Lower shell of a flying toy's pod; it carries the drive and takes the landings. Datum: the face on which the lower bush's flange seats, on the axis. Angles run anticlockwise from x.

- Bush, pressed in from below: 3 mm, 2 mm long; flange 5 mm. A fall puts 200 N up through it for 1 ms.
- Gear on a 1.46 mm shaft: rests at height 10.6.
- Drive carrier: sockets of 3.8 mm, 0.7 deep, at radius 7.4 and -90, 30, 150 degrees, seated at 14.6; 1.7 mm screws.
- Frame: bore 40 mm. Lugs seat at 23.2, radius 17.8: -63 degrees (7 mm wide), 57 and 177 (5 mm); 1.7 mm screws reach 4.3 mm in.
- Board above 24.4.
- Emitter sleeve, held by friction: 4.8 mm at height 9.4, tapering 0.6 degrees a side; radius 13.2, -133 degrees.
- Receiver looks down at radius 14.2, -33 degrees.
- Motor air leaves near 90 degrees; a lead loops out at -104.
- 200,000 a year.

The landing decides the inside. Under the bush's flange 200 N gives 200 / 11.3 mm² = 18 MPa, which PP stands for a millisecond, but a plain 0.7 mm floor would bend. Ribs up to height 9.5 mm therefore run from a central tube to the carrier's three posts, and gussets up to height 5 mm from there to the wall. The tube's top is also the gear's rest.

The bowl is injection moulded, 39.8 mm across and 24.2 high, so its rim stays 0.2 mm below the board and only the screw columns bear. Columns and posts are cored from below to keep the walls even.

Seats are undersized for friction: 2.95 mm for the bush, and 4.75 mm for the sleeve, with the sleeve's own taper. Only the 7 mm lug gets a close recess, so one place sets the angle.

Four windows, for the receiver, the lead and the air, are cut straight down through the sloping wall, so the mould forms them without slides. A toothed rim runs under the floor.

The part in FreeCAD (millimetres):

```python
"""Cup. The solid's zero is the seat of the bush's flange. Constants ending in _Z or _TOP are heights above the ground, where that seat lies at CUP_Z."""

import math
import FreeCAD as App
import Part
from FreeCAD import Vector

DECK_Z = 37.8  # underside of the board
CUP_Z = 13.4
CARRIER_Z = 28  # the motor stands high, to balance the cell in the spin
GEAR_Z = 24
SKIN = 0.7  # the cup's wall
DRAFT, RIB_DRAFT = 1, 0.6
ROOT_R = 0.3  # in the inside corners of mouldings
POD_R = 20.8
BAND_WALL = 0.7
LUG_T = 1.2
LUG_W = 5
KEY_LUG_W = 7
LUG_GAP = 0.6
FIT = 0.1  # clearance on each side between mouldings
PILOT_MOUTH = 1.4
BOSS_D = 3.6
SCREW_R, SCREW_ANGLE = 17.8, -63
SHORT_SCREW_L = 5
CUP_H, CUP_BOSS_H = DECK_Z - 2 * FIT - CUP_Z, DECK_Z - LUG_T - CUP_Z  # the rim stays clear of the board, so that only the screws' bosses bear
CUP_R, CUP_FLOOR_R, CUP_BELLY_H = POD_R - BAND_WALL - 2 * FIT, 9.6, 21.4
TEETH, TOOTH_R, TOOTH_H, TOOTH_ANGLE = 18, 9.2, 1.9, -93  # the toothed rim under the floor
GAP_W, GAP_ROOT_W, GAP_H = 1.7, 0.7, 1.2
SHAFT_HOLE, TUBE_D = 2.2, 4.1  # the tube round the shaft
FLOOR_RIB_H, GUSSET_H = 9.5, 5  # from the tube to the posts, and from the posts to the wall
EMITTER_R, EMITTER_ANGLE, EMITTER_Z, EMITTER_SEAT_D, EMITTER_SEAT_H = 13.2, -133, 22.8, 4.8, 2.7
RECEIVER_ANGLE = -33
WINDOW_ANGLE, WINDOW_R, WINDOW_W, WINDOW_TOP, WINDOW_CORNER = -104, 16.8, 8.4, 29.8, 1.2  # the emitter's white lead loops out of it
OUTLET_ANGLES, OUTLET_R = (85, 122), 14.5  # air from the cap's vents passes the cell, then the motor, and leaves here
SIGHT_R, SIGHT_W, SIGHT_TOP = 11.2, 7, 25  # the opening through which the receiver looks down
POST_R = 7.4
POST_ANGLE = -90
POST_CORE_D = 2.1
GROOVE_H = CUP_BOSS_H - SHORT_SCREW_L - SKIN  # up to the floor of the screws' holes
BUSH_D = 3
BUSH_L = 2.5
BUSH_FLANGE_T = 0.5
PRESS = 0.05  # how much smaller a moulded bore is than what is pressed in
POST_H, TUBE_H = CARRIER_Z - CUP_Z, GEAR_Z - CUP_Z
BUSH_SEAT_L = BUSH_L - BUSH_FLANGE_T + FIT


def lean(height, angle=DRAFT):
    return height * math.tan(math.radians(angle))


def polar(radius, angle, z=0):
    """The place at a radius and an angle, with its x pointing outward."""
    turn = App.Rotation(Vector(0, 0, 1), angle)
    return App.Placement(turn.multVec(Vector(radius, 0, z)), turn)


def placed(shape, places):
    """A copy of the shape at each place."""
    return [shape.transformed(place.toMatrix()) for place in places]


def screw_places(z):
    return [polar(SCREW_R, SCREW_ANGLE + 120 * k, z) for k in range(3)]


def post_places(z):
    return [polar(POST_R, POST_ANGLE + 120 * k, z) for k in range(3)]


def drafted(diameter, height):
    """A boss whose top lies at z = 0, and which widens toward its root below."""
    return Part.makeCone(diameter / 2 + lean(height), diameter / 2, height, Vector(0, 0, -height))


def hanging_cone(bottom_r, top_r, height):
    """A cone whose top lies at z = 0."""
    return Part.makeCone(bottom_r, top_r, height, Vector(0, 0, -height))


def rounded_outline(centres, radius, z):
    """Equal arcs about two or four centres, joined by lines. The centres run counterclockwise from the far end."""
    turn = 2 * math.pi / len(centres)
    arcs = []
    for k, (x, y) in enumerate(centres):
        start = -math.pi / 2 + k * turn
        arcs.append([Vector(x + radius * math.cos(a), y + radius * math.sin(a), z)
                     for a in (start, start + turn / 2, start + turn)])
    edges = []
    for k, arc in enumerate(arcs):
        edges.append(Part.Arc(*arc).toShape())
        edges.append(Part.makeLine(arc[2], arcs[(k + 1) % len(arcs)][0]))
    return Part.Wire(edges)


def drafted_outline(centres, radius, height):
    """A rounded column whose top lies at z = 0, and which widens downward."""
    top = rounded_outline(centres, radius, 0)
    bottom = rounded_outline(centres, radius + lean(height), -height)
    return Part.makeLoft([top, bottom], True, True)


def drafted_rib(start, end, height):
    """A rib along x whose top lies at z = 0, and which widens downward."""
    wires = []
    for grow, z in ((0, 0), (lean(height, RIB_DRAFT), -height)):
        x1, x2, y = start - grow, end + grow, SKIN / 2 + grow
        wires.append(Part.makePolygon([Vector(x1, -y, z), Vector(x2, -y, z), Vector(x2, y, z), Vector(x1, y, z), Vector(x1, -y, z)]))
    return Part.makeLoft(wires, True, True)


def bowl(inset=0):
    """The cup's outer body, or what lies that far inside it."""
    belly_r = CUP_R - lean(CUP_H - CUP_BELLY_H, 1)
    step = belly_r - CUP_FLOOR_R
    radius = (step**2 + CUP_BELLY_H**2) / (2 * step)
    floor_r = belly_r - radius + math.sqrt((radius - inset) ** 2 - (CUP_BELLY_H - inset) ** 2)
    half_angle = math.asin((CUP_BELLY_H - inset) / (radius - inset)) / 2
    belly = Vector(belly_r - inset, 0, CUP_BELLY_H)
    middle = Vector(belly_r - radius + (radius - inset) * math.cos(half_angle), 0,
                    CUP_BELLY_H - (radius - inset) * math.sin(half_angle))
    floor = Vector(floor_r, 0, inset)
    lines = Part.makePolygon([belly, Vector(CUP_R - inset, 0, CUP_H), Vector(0, 0, CUP_H), Vector(0, 0, inset), floor])
    profile = Part.Wire(lines.Edges + [Part.Arc(floor, middle, belly).toShape()])
    return Part.Face(profile).revolve(Vector(0, 0, 0), Vector(0, 0, 1), 360)


def cup_windows():
    """Openings in the sloping wall, each drawn straight down."""
    rows = [(WINDOW_ANGLE, WINDOW_R, WINDOW_W, WINDOW_TOP), (RECEIVER_ANGLE, SIGHT_R, SIGHT_W, SIGHT_TOP),
            *((angle, OUTLET_R, WINDOW_W, WINDOW_TOP) for angle in OUTLET_ANGLES)]
    windows = []
    for angle, radius, width, top in rows:
        near, far, side = WINDOW_CORNER, CUP_R - radius + WINDOW_CORNER, width / 2 - WINDOW_CORNER
        window = drafted_outline([(far, -side), (far, side), (near, side), (near, -side)], WINDOW_CORNER, top - CUP_Z)
        windows += placed(window, [polar(radius, angle, top - CUP_Z)])
    return windows


def screw_bosses(top, inset=0):
    """Three columns along the cup's wall, or the grooves that core them out from outside."""
    width = BOSS_D - 2 * inset
    column = drafted_outline([(3 * BOSS_D - width, 0), (0, 0)], width / 2, top)
    return placed(column, screw_places(top))


def post_cores():
    """The carrier's posts are hollow from below, up to the floor of their screws' holes."""
    radius, height = POST_CORE_D / 2, POST_H - SHORT_SCREW_L - SKIN
    return placed(Part.makeCone(radius, radius - lean(height, RIB_DRAFT), height), post_places(0))


def bush_seat(tight):
    """A bush goes in from below, up to its flange."""
    radius = (BUSH_D - tight) / 2
    return Part.makeCylinder(radius, BUSH_SEAT_L).fuse(Part.makeCone(radius + 0.15, radius, 0.3)).removeSplitter()


seat_h, seat_r = EMITTER_Z - CUP_Z, (EMITTER_SEAT_D - PRESS) / 2
emitter = polar(EMITTER_R, EMITTER_ANGLE, seat_h)
posts = post_places(POST_H)

# what is inside the cup
room = bowl(SKIN)
room = room.makeFillet(ROOT_R, [e for e in room.Edges if e.BoundBox.ZMax < SKIN + 0.01])
room = room.cut(placed(drafted(EMITTER_SEAT_D + 2 * SKIN, seat_h), [emitter]))
room = room.cut(drafted(TUBE_D, TUBE_H).translated(Vector(0, 0, TUBE_H)))  # at rest the gear lies on this tube
for height, start, end in ((FLOOR_RIB_H, -POST_R, 0), (GUSSET_H, 0, POST_R)):  # ribs lead a landing's knock from the tube to the posts and the wall
    room = room.cut(placed(drafted_rib(start, end, height), post_places(height)))
room = room.cut(screw_bosses(CUP_BOSS_H))
room = room.cut(placed(drafted(BOSS_D, POST_H), posts))
room = room.removeSplitter()

rim = Part.makeCylinder(TOOTH_R, TOOTH_H, Vector(0, 0, -TOOTH_H))
rim = rim.cut(Part.makeCylinder(TOOTH_R - SKIN, TOOTH_H + 2, Vector(0, 0, -TOOTH_H - 1)))
gap_points = [Vector(0, -GAP_W / 2, -TOOTH_H), Vector(0, GAP_W / 2, -TOOTH_H),
              Vector(0, GAP_ROOT_W / 2, GAP_H - TOOTH_H), Vector(0, -GAP_ROOT_W / 2, GAP_H - TOOTH_H)]
gap = Part.Face(Part.makePolygon(gap_points + gap_points[:1])).extrude(Vector(SKIN + 2, 0, 0))
rim = rim.cut(placed(gap, [polar(TOOTH_R - SKIN - 1, TOOTH_ANGLE + 360 / TEETH * (k + 0.5)) for k in range(TEETH)]))

cup = bowl()
cup = cup.makeChamfer(0.3, [e for e in cup.Edges if e.BoundBox.ZMin > CUP_H - 0.01])
cup = cup.fuse(rim).removeSplitter()
cup = cup.cut(room)
cup = cup.cut(cup_windows())
cup = cup.cut(screw_bosses(GROOVE_H, SKIN))
for place, width in zip(screw_places(CUP_BOSS_H), (KEY_LUG_W, LUG_W, LUG_W)):  # only the wide lug is a close fit
    slot_w = width + 2 * (FIT if width == KEY_LUG_W else LUG_GAP)
    cup = cup.cut(placed(Part.makeBox(6, slot_w, LUG_T, Vector(-3, -slot_w / 2, 0)), [place]))
pilot = hanging_cone(PILOT_MOUTH / 2 - lean(SHORT_SCREW_L, RIB_DRAFT), PILOT_MOUTH / 2, SHORT_SCREW_L)
cup = cup.cut(placed(pilot, screw_places(CUP_BOSS_H) + posts))
cup = cup.cut(post_cores())
# the seat has the shade's taper, and the hole widens below it
cup = cup.cut(placed(hanging_cone(seat_r - lean(EMITTER_SEAT_H, RIB_DRAFT), seat_r, EMITTER_SEAT_H), [emitter]))
cup = cup.cut(placed(drafted(EMITTER_SEAT_D, seat_h - EMITTER_SEAT_H), [polar(EMITTER_R, EMITTER_ANGLE, seat_h - EMITTER_SEAT_H)]))
cup = cup.cut(Part.makeCone(SHAFT_HOLE / 2 - lean(BUSH_L), SHAFT_HOLE / 2 + lean(TUBE_H - BUSH_L), TUBE_H))
cup = cup.cut(bush_seat(PRESS))

result = cup.removeSplitter()
Part.show(result)
```
